Design the right-hand rest on which one cover of an open book lies, sloping at 35 degrees. Forty are needed a year.

The book may be A3, 297 mm wide and 420 mm along the spine, and weigh 30 kg. Opened at its first leaf, nearly all of that lies on one rest. A glass V presses down on the open pages with up to 64 N, half on each side. Old bindings slide over the surface, and cameras look down on it, so nothing may catch or shine.

Two brackets, each 8 mm wide, carry the rest from below. They stand 160 mm either side of a centre line and reach from 10 to 240 mm out from the spine edge. Each has M3 threads at 65, 140 and 215 mm. Toward the rear, another machine part sweeps past 179 mm from the centre line. The front is open.

A flat plate of 3 mm 6061-T6, laser-cut and painted matt black, does it. It measures 352 mm up the slope and 446 mm along the spine, so an A3 cover lies on it fully. The rear edge stops at 174 mm, 5 mm short of the passing part; the rest of the length goes forward, to 272 mm.

Across the slope, 30 kg press with 300 x cos 35 = 246 N, and the glass adds 32 / cos 35 = 39 N. Spread over the plate and taken as a beam on brackets 320 mm apart, these 285 N give 15 MPa and 1.6 mm of sag. A cover board bridges that easily, so ribs or folds aren't needed.

Six countersunk M3 screws sit flush under the binding. The outer corners have an 18 mm radius, where hands and sleeves pass. At the spine edge it is only 3 mm, to support the cover right up to the joint.

Left as the laser cuts them, the plate's edges would be sharp, and could catch a binding or cut a hand. So they are rounded to 0.5 mm all round, above and below, before the plate is painted.

The part in build123d (millimetres):

```python
"""Leaf right."""

from build123d import *

HIGH = (Align.CENTER, Align.CENTER, Align.MAX)
SIDES = (1, -1)  # rear, then front
Z = Vector(0, 0, 1)
CLEARANCE = {3: 3.4, 4: 4.5, 5: 5.5, 6: 6.6, 8: 9}


def seat(x, y, z, way=Z):
    """The place of a screw or a hole: its z points out of the work."""
    return Plane((x, y, z), z_dir=way).location


ROD_SPAN = 284
RUNNER_SIZE = 44
QUADRANT_T = 8
UPRIGHT_Y = ROD_SPAN / 2 + RUNNER_SIZE / 2
LEAF_W = 352
LEAF_Y = (-272, 174)
LEAF_T = 3
EDGE_R = 0.5  # so that no edge catches a binding or cuts a hand
LEAF_SCREWS_T = (65, 140, 215)


def box_points(x0, x1, y0, y1):
    return [(x0, y0), (x1, y0), (x1, y1), (x0, y1)]


def holes(places, d, depth):
    with Locations(*places):
        Cylinder(d / 2, depth, align=HIGH, mode=Mode.SUBTRACT)


def clear(places, m, depth):
    holes(places, CLEARANCE[m], depth)


def countersunk(places, m, depth):
    """For ISO 10642 heads, 2.24 d across."""
    clear(places, m, depth)
    with Locations(*places):
        Cone(m / 2, 1.12 * m, 0.62 * m, align=HIGH, mode=Mode.SUBTRACT)


LEAF_SCREWS = [seat(t, e * (UPRIGHT_Y - QUADRANT_T / 2), 0) for e in SIDES for t in LEAF_SCREWS_T]

with BuildPart() as leaf:
    with BuildSketch(Plane.XY.offset(-LEAF_T)) as outline:
        Polygon(*box_points(0, LEAF_W, *LEAF_Y), align=None)
        fillet(outline.vertices().group_by(Axis.X)[-1], 18)
        fillet(outline.vertices().group_by(Axis.X)[0], 3)
    extrude(amount=LEAF_T)
    fillet(leaf.edges().group_by(Axis.Z)[0] + leaf.edges().group_by(Axis.Z)[-1], EDGE_R)  # below and above, before painting
    countersunk(LEAF_SCREWS, 3, LEAF_T)

result = leaf.part
```
